- Job: carries the sprocket wheel that pulls carrier tape through a taping machine, and drives a belt pulley.
- Positions run along the axis from the bottom of the coupling's bore.
- Coupling: bore 12, from 0 to 20; M4 set screw at 12.
- Two 6901 bearings, bore 12: 33.5 to 39.5 and 168.5 to 174.5. Their housings stop them only on the sides that face away from each other.
- Pulley: bore 12.03, 44.5 to 69.5; M4 set screws at 63.5, 120° apart.
- Wheel hub with wheel: bores 12.03 and 12, together 90.25 to 105.75; M4 set screws at 97.25, 65° apart.
- One set screw of each hub lies in line with the coupling's.
- Torque: 1.2 N m at most, in starts and stops about twice a second.
- Twist may shift the tape, at radius 22.9, by 0.03 mm.
- Dry room; 60 a year.

The bores are 12 to 12.03 mm, so the shaft keeps one diameter and is ground from end to end after turning. C45 is stiff enough. From coupling screw to wheel screw is 85 mm, and 1,200 × 85 / (80,000 × 2,036) = 0.0006 rad, or 0.014 mm at the tape. Stress is no issue: about 4 MPa at the 11.5 mm groove root.

The shaft is 181 mm long. It starts 1.5 mm clear of the coupling bore's bottom and ends 8 mm past the second bearing.

The housings hold the bearings outward only, so the shaft has a circlip groove on the inner side of each. The clips bear on the inner rings, 129 mm apart, and locate the shaft both ways.

Three flats, 0.5 mm deep and all on one side, give the in-line set screws a seat that cannot creep round. The coupling's flat is 16 mm long and open at the end; the other two are 12 mm long. The ends are chamfered for the bearings.

CAD program (FreeCAD, mm):

```python
"""Pull shaft, along z from its coupling end, which lies 1.5 mm from the bottom of the coupling's bore.

Constants that end in _Y are places in the machine, 54.5 mm more than the brief's positions.
"""

import FreeCAD as App
import Part
from FreeCAD import Vector

FLAT = 0.5  # depth of a shaft's flat under a set screw


def pair(half, middle=0):
    return middle - half, middle + half


PLATE = 10  # station plates
HOLE_TO_POCKET = 5.5
POCKET_Y = 165
HOLE_Y = POCKET_Y - HOLE_TO_POCKET
PULL_D = 12
PULL_Y = (56, 237)
DRIVE_BASE = Vector(60, 70, PLATE)
DRIVE_BASE_Y = 59
OUTER_Y = 223
PULL_CLIPS_Y = (DRIVE_BASE_Y + DRIVE_BASE.y / 2, OUTER_Y - 1)
PIN_DISC_T = 1.5
PIN_HUB_LENGTH = 14
BELT_Y = 107
PIN_HUB_Y, PULLEY_HUB_Y = HOLE_Y - (PIN_DISC_T + PIN_HUB_LENGTH) / 2, BELT_Y + 11
PULL_FLATS = [(0, 16), *(pair(6, round(y - PULL_Y[0])) for y in (PULLEY_HUB_Y, PIN_HUB_Y))]  # coupling, pulley, pin wheel


def shaft_flat(d, start, end):
    """A flat for set screws on the -y side of a shaft along z."""
    return Part.makeBox(d, 2 * FLAT, end - start, Vector(-d / 2, -d / 2 - FLAT, start))


def turned(*outline):
    """Revolves an outline of (diameter, z) about z."""
    points = [Vector(d / 2, 0, z) for d, z in outline]
    half = Part.Face(Part.makePolygon(points + points[:1]))
    return half.revolve(Vector(0, 0, 0), Vector(0, 0, 1), 360)


def clip_groove(d, z):
    """Outline of a DIN 471 groove that begins at z."""
    root, width = {8: (7.6, 0.9), 10: (9.6, 1.1), 12: (11.5, 1.1)}[round(d)]
    return (d, z), (root, z), (root, z + width), (d, z + width)


def plain_shaft(d, length, *features):
    """A shaft from z = 0 with chamfered ends; features: the outline of its grooves."""
    return turned((0, 0), (d - 1, 0), (d, 0.5), *features, (d, length - 0.5), (d - 1, length), (0, length))


shaft = plain_shaft(
    PULL_D,
    PULL_Y[1] - PULL_Y[0],
    *clip_groove(PULL_D, PULL_CLIPS_Y[0] - PULL_Y[0]),
    *clip_groove(PULL_D, PULL_CLIPS_Y[1] - PULL_Y[0] - 0.1),
)
for ends in PULL_FLATS:
    shaft = shaft.cut(shaft_flat(PULL_D, *ends))

result = shaft
Part.show(result)
```
